This fixed base carries the turning reducer of a small robot arm and shuts out spray; 300 a year are needed. From the turning axis at floor level, with x rearward, it stands on a plate at z 12 (eight M6 and two 6 mm dowels on a 226 circle), seats the reducer at z 184 (pilot 90, sixteen M5 on 100, a 5 mm diamond pin at x −50, a 142 flange turning above) and holds a 170 × 10 shaft seal with its top at z 218. A 60 mm square motor hangs at x 70, z 19 to 137, from M5 posts at (40, ±45) and (62, ±39), and leaves rearward past a plate at x 189 (M4 at y ±63.5, z 28, 83, 138, 193); the reducer tilts with 370 N m, and a stop lever, sweeping ±32 through the seat at x −62, drives a 50 mm spring with 14 kN against y ±68 at x −66, z 136. Under the seat hang a cable clip on an M5 post at (5, 68) and an earth lead on an M4 screw at (5, −68); a zero notch in the top, toward +y from radius 90 to 102, meets one in the part that turns above.

The piece is a wide, hollow shell with a few precise faces. A solid block 288 across and 206 high would weigh 36 kg, so I cast it in A356 sand moulds round one core, with walls of 5 mm, and mill the foot, the top with the reducer's seat, and the rear face.

The reducer's seat is 12 thick. A tilt of 370 N m puts about 4 × 370 / (16 × 0.1 m) = 0.9 kN on the worst screw. The seal bore, well and pilot bore share one axis and are cut from above.

The foot's bosses are 18 wide and join the wall at full width, so molten metal can feed them. For the 14 kN, two hollow piers with 8 mm walls hang from deck and drum wall. Their lower edges slope, to lead the springs in from below. A slot of 13.2 × 76 lets the lever through the deck.

The rear box has a window of 107 × 156, which the motor passes, with a 1 mm rebate for a gasket round it.

CAD program (CadQuery, mm):

```python
"""Base drum."""

import math
import cadquery as cq

DRAFT = 1  # degrees, on castings
STOCK = 2.5  # left on cast faces that are machined
WALL = 5  # of castings
LEAD_IN = 0.5  # chamfer of seats and spigots
GASKET_ROOM = 1
PRINT = 30  # how far a core stands out of its casting
PITCH = {4: 0.7, 6: 1}
TAP_DRILL = {4: 3.3, 6: 5}
CLEARANCE = {5: 5.5}
DRILL_POINT = 140
RUN_OUT = 2.5  # pitches of drilled hole under a blind thread
REAM_STOCK, REAM_RUN_OUT = 0.2, 0.8  # a reamed hole is drilled so much smaller, and so much deeper
MARK_WIDTH, MARK_DEPTH, MARK_LENGTH = 3, 2, 12  # zero notches: a blade drops into the pair across a joint when the axis stands at its zero

J1_SPIGOT, J1_PCD, J1_SCREWS, J1_SCREW, J1_PIN = 90, 100, 16, 5, 5  # the strain-wave unit that sits in the drum
DIAMOND_PRESS = 0.02  # the shank's seat is cut with an undersize reamer, so that the pin can't turn
PLATE_THICK = 12
DRUM_D, RIM_D, RIM_UNDER, RIM_ROUND, DRUM_TOP = 250, 288, 203, 8, 218
LUG_X, LUG_D, LUG_NECK = (-154, 164), 20, 10  # a tab in front, and a round boss on a neck behind
BOX_FRONT, BOX_BACK, BOX_HALF, BOX_TOP, BOX_STEP_X, BOX_UNDER = 112, 189, 72, 204.5, 145, 18
BOX_FRAME, BOX_WINDOW_HALF, BOX_WINDOW_Z, MOTOR_BAY = 12, 53.5, (32, 188), (139, 33)  # the bay's end and half width
REBATE, REBATE_ROUND = 6, 8  # round the window under a cover
DECK_THICK, FOOT_PCD, FOOT_BOSS, FOOT_BOSS_TOP = 8, 226, 18, 32
J1_SEAT_Z, J1_SEAT_THICK, J1_WELL_D, J1_UNDER_D = 184, 12, 154, 156
J1_SEAL = 150, 170, 10
LEVER_THICK = 12
LEVER_FINGER = (-62, 197, 12)
LEVER_SLOT = (13.2, 76)
LEVER_ROUND = 6.25
J1_BUFFER = (17, 50, 63)
J1_BUFFER_PRESS = 1
PIER_X, PIER_LOW, PIER_WALL, PIER_LEAD = -40, 106, 8, 4
PIER_Y = LEVER_THICK / 2 + J1_BUFFER[2] - J1_BUFFER_PRESS
J1_POST = 5  # thread of the standoffs
J1_POSTS, DRUM_CLIP_AT, DRUM_EARTH_AT = [(40, 45), (40, -45), (62, 39), (62, -39)], (5, 68), (5, -68)
J1_MARK_R = 90
J1_UNDER_Z = J1_SEAT_Z - J1_SEAT_THICK
FOOT_DOWEL = 6
BOX_SCREW_AT = [(way * 63.5, z) for z in (28, 83, 138, 193) for way in (1, -1)]


def slope(angle):
    return math.tan(math.radians(angle))


def outline(points):
    """A polygon as a sketch; a third number rounds that corner."""
    sketch = cq.Sketch().polygon([p[:2] for p in [*points, points[0]]])
    for p in points:
        if len(p) > 2:
            corner = cq.selectors.NearestToPointSelector((p[0], p[1], 0))
            sketch = sketch.vertices(corner).fillet(p[2]).reset()
    return sketch


def spin(points):
    """Revolves (radius, height) points about the Z axis."""
    return cq.Workplane("XZ").placeSketch(outline(points)).revolve(360, (0, 0, 0), (0, 1, 0))


def drilled(d, depth, core, floor):
    """A cutter for a blind hole: d wide to its depth, then the drill's core down to the floor and its point."""
    tip = floor + core / 2 / slope(DRILL_POINT / 2)
    return spin([(0, 0), (d / 2, 0), (d / 2, -depth), (core / 2, -depth), (core / 2, -floor), (0, -tip)]).val()


def tapped(size, depth):
    return drilled(size, depth, TAP_DRILL[size], depth + RUN_OUT * PITCH[size])


def reamed(d, depth):
    return drilled(d, depth, d - REAM_STOCK, depth + REAM_RUN_OUT)


def buffer_piers():
    """Two hollow piers hang from the deck and the drum's wall; their lower edges lead the springs in."""
    far, front, height = DRUM_D / 2, -DRUM_D / 2, DRUM_TOP - PIER_LOW
    x, y = PIER_X - PIER_WALL, PIER_Y + PIER_WALL
    base = cq.Workplane("XY", origin=(0, 0, PIER_LOW))
    pier = base.placeSketch(outline([(PIER_X, PIER_Y, 2), (PIER_X, far), (front, far), (front, PIER_Y)])).extrude(height)
    hollow = base.placeSketch(outline([(x, y, 4), (x, far), (front, far), (front, y)])).extrude(height)
    lead = (
        cq.Workplane("YZ")
        .polyline([(PIER_Y, PIER_LOW), (PIER_Y + PIER_LEAD * 2 / 3, PIER_LOW), (PIER_Y, PIER_LOW + PIER_LEAD)])
        .close()
        .extrude(DRUM_D, both=True)
    )
    pier = pier.cut(hollow).cut(lead)
    return pier, pier.mirror("XZ")


def foot_boss():
    """Each boss joins the wall at its full width, and is fed through it."""
    reach, height = (DRUM_D - FOOT_PCD - WALL) / 2, FOOT_BOSS_TOP - PLATE_THICK + STOCK
    return (
        cq.Workplane("XY", origin=(0, 0, PLATE_THICK - STOCK))
        .moveTo(FOOT_PCD / 2, 0)
        .circle(FOOT_BOSS / 2)
        .extrude(height)
        .moveTo(FOOT_PCD / 2 + reach / 2, 0)
        .rect(reach, FOOT_BOSS)
        .extrude(height)
    )


def drum_lugs():
    height, top, under = DRUM_TOP - RIM_UNDER + 2 * STOCK, DRUM_TOP + 2 * STOCK, RIM_UNDER + 0.7
    edge = under + LUG_D * slope(2)
    drafted = (
        cq.Workplane("YZ")
        .polyline([(0, under), (LUG_D, edge), (LUG_D, top), (-LUG_D, top), (-LUG_D, edge)])
        .close()
        .extrude(DRUM_D, both=True)
    )
    return (
        cq.Workplane("XY", origin=(0, 0, RIM_UNDER + 0.5))
        .moveTo(LUG_X[0] / 2, 0)
        .slot2D(LUG_D - LUG_X[0], LUG_D)
        .extrude(height)
        .moveTo(LUG_X[1] / 2, 0)
        .rect(LUG_X[1], LUG_NECK)
        .extrude(height)
        .moveTo(LUG_X[1], 0)
        .circle(LUG_D / 2)
        .extrude(height)
        .intersect(drafted)
    )


def drum_skin():
    """The drum's outside as cast, parted at y = 0."""
    low, high, rim = PLATE_THICK - STOCK - 1.5, DRUM_TOP + STOCK + 1.5, RIM_D / 2
    front, back = BOX_FRONT - 1, BOX_BACK + STOCK + 0.5
    skin = spin([(0, low), (DRUM_D / 2, low), (DRUM_D / 2, RIM_UNDER - 3), (rim, RIM_UNDER), (rim, DRUM_TOP - 0.2, RIM_ROUND),
                 (rim - RIM_ROUND - 1, DRUM_TOP + 0.1), (rim - RIM_ROUND - 3, high), (0, high)])
    box = (
        cq.Workplane("XZ")
        .polyline([(front, BOX_UNDER - 1), (back, BOX_UNDER - 1), (back, BOX_TOP), (front, BOX_TOP)])
        .close()
        .extrude(BOX_HALF, both=True, taper=DRAFT)
    )
    # the step under the box runs up into it
    step = (
        cq.Workplane("XZ")
        .polyline([(front, low + 1), (BOX_STEP_X, low + 1), (BOX_STEP_X + 8, BOX_UNDER + 7), (front, BOX_UNDER + 7)])
        .close()
        .extrude(BOX_HALF, both=True, taper=DRAFT)
    )
    return skin.union(drum_lugs()).union(box.union(step))


def drum_core():
    inner, under, well = DRUM_D / 2 - WALL, J1_UNDER_Z - STOCK, J1_WELL_D / 2 - 2
    deck, boss, neck = DRUM_TOP - DECK_THICK, J1_SEAL[1] / 2 + 7, J1_SPIGOT / 2 - 2
    x0, x1, (z0, z1) = BOX_BACK - BOX_FRAME - 1, BOX_BACK + PRINT + 10, BOX_WINDOW_Z
    floor, ceiling = BOX_UNDER + WALL, RIM_UNDER - WALL
    core = spin([(0, -PRINT), (inner, -PRINT), (inner, deck, 6), (boss, deck, 5), (boss, deck - 7), (well + 9, deck - 15), (well + 9, under + 6),
                 (J1_UNDER_D / 2 - 2, under), (neck, under), (neck, J1_SEAT_Z + STOCK), (well, J1_SEAT_Z + STOCK),
                 (well, DRUM_TOP + PRINT + 10), (0, DRUM_TOP + PRINT + 10)])
    room = (
        cq.Workplane("XZ")
        .placeSketch(outline([(BOX_FRONT + WALL, floor), (x0 + 1, floor, 4), (x0 + 1, ceiling, 4), (BOX_FRONT + WALL, ceiling)]))
        .extrude(BOX_HALF - WALL, both=True)
    )
    # from the box to the drum
    passage = cq.Workplane("XY", origin=(BOX_FRONT - 7, 0, floor)).box(22, 2 * BOX_WINDOW_HALF, ceiling - floor, centered=(False, True, False))
    end, half = MOTOR_BAY
    bay = (
        cq.Workplane("XY", origin=(0, 0, -PRINT))
        .placeSketch(outline([(DRUM_D / 3, -half), (end - 0.6, -half, 5), (end, 0), (end - 0.6, half, 5), (DRUM_D / 3, half)]))
        .extrude(PRINT + floor + 1)
    )
    core = core.union(room).union(passage).union(bay)
    for angle in [22.5 + 45 * k for k in range(8)] + [90, 270]:
        core = core.cut(foot_boss().rotate((0, 0, 0), (0, 0, 1), angle))
    for pier in buffer_piers():
        core = core.cut(pier)
    window = (
        cq.Workplane("XZ")
        .polyline([(x0, z0), (x1, z0), (x1, z1), (x0, z1)])
        .close()
        .extrude(BOX_WINDOW_HALF, both=True, taper=DRAFT)
    )
    return core.union(window)


# the casting, faced at its foot, its top and the back of its box
faced = cq.Workplane("XY", origin=(BOX_BACK - 400, 0, PLATE_THICK)).box(400, 400, DRUM_TOP - PLATE_THICK, centered=(False, True, False))
drum = drum_skin().cut(drum_core()).intersect(faced)

box_rebate = (
    cq.Workplane("YZ", origin=(BOX_BACK, 0, sum(BOX_WINDOW_Z) / 2))
    .rect(2 * (BOX_WINDOW_HALF + REBATE), BOX_WINDOW_Z[1] - BOX_WINDOW_Z[0] + 2 * REBATE)
    .extrude(GASKET_ROOM, both=True)
    .edges("|X")
    .fillet(REBATE_ROUND)
)
drum = drum.cut(box_rebate)

# seats of the seal, the unit's body and its spigot, each with a lead-in
seal_r, well_r, spigot_r, seal_z = J1_SEAL[1] / 2, J1_WELL_D / 2, J1_SPIGOT / 2, DRUM_TOP - J1_SEAL[2]
drum_seats = spin([
    (0, DRUM_TOP), (seal_r + LEAD_IN, DRUM_TOP), (seal_r, DRUM_TOP - LEAD_IN), (seal_r, seal_z),
    (well_r + LEAD_IN, seal_z), (well_r, seal_z - LEAD_IN), (well_r, J1_SEAT_Z),
    (spigot_r + LEAD_IN, J1_SEAT_Z), (spigot_r, J1_SEAT_Z - LEAD_IN), (spigot_r, J1_UNDER_Z), (0, J1_UNDER_Z),
])
drum = drum.cut(drum_seats)

# back-faced for screw heads and standoffs
drum = drum.cut(cq.Workplane("XY", origin=(0, 0, J1_UNDER_Z)).circle(J1_UNDER_D / 2).extrude(-2 * STOCK))

lever_slot = (
    cq.Workplane("XY", origin=(LEVER_FINGER[0], 0, J1_SEAT_Z))
    .rect(*LEVER_SLOT)
    .extrude(-J1_SEAT_THICK)
    .edges("|Z")
    .fillet(LEVER_ROUND)
)
drum = drum.cut(lever_slot)

foot_tap, foot_ream = tapped(6, 15), reamed(FOOT_DOWEL, 8)
pin_ream, box_tap = reamed(J1_PIN - DIAMOND_PRESS, 7), tapped(4, 8.5)
foot = cq.Workplane(cq.Plane((0, 0, PLATE_THICK), (1, 0, 0), (0, 0, -1)))
seat = cq.Workplane("XY", origin=(0, 0, J1_SEAT_Z))
drum = (
    drum.copyWorkplane(foot)
    .polarArray(FOOT_PCD / 2, 22.5, 360, 8)
    .cutEach(lambda loc: foot_tap.moved(loc), True)
    .copyWorkplane(foot)
    .pushPoints([(0, FOOT_PCD / 2), (0, -FOOT_PCD / 2)])
    .cutEach(lambda loc: foot_ream.moved(loc), True)
    .copyWorkplane(seat)
    .polarArray(J1_PCD / 2, 180 / J1_SCREWS, 360, J1_SCREWS)
    .hole(CLEARANCE[J1_SCREW], J1_SEAT_THICK)
    .copyWorkplane(seat)
    .pushPoints([*J1_POSTS, DRUM_CLIP_AT])
    .hole(J1_POST, J1_SEAT_THICK)
    .copyWorkplane(seat)
    .pushPoints([DRUM_EARTH_AT])
    .hole(4, J1_SEAT_THICK)
    .copyWorkplane(seat)
    .pushPoints([(-J1_PCD / 2, 0)])
    .cutEach(lambda loc: pin_ream.moved(loc), True)
    .copyWorkplane(cq.Workplane("YZ", origin=(BOX_BACK, 0, 0)))
    .pushPoints(BOX_SCREW_AT)
    .cutEach(lambda loc: box_tap.moved(loc), True)
)

drum_mark = (
    cq.Workplane("XY", origin=(0, J1_MARK_R + MARK_LENGTH / 2, DRUM_TOP))
    .slot2D(MARK_LENGTH, MARK_WIDTH, 90)
    .extrude(-MARK_DEPTH)
)
result = drum.cut(drum_mark)
```
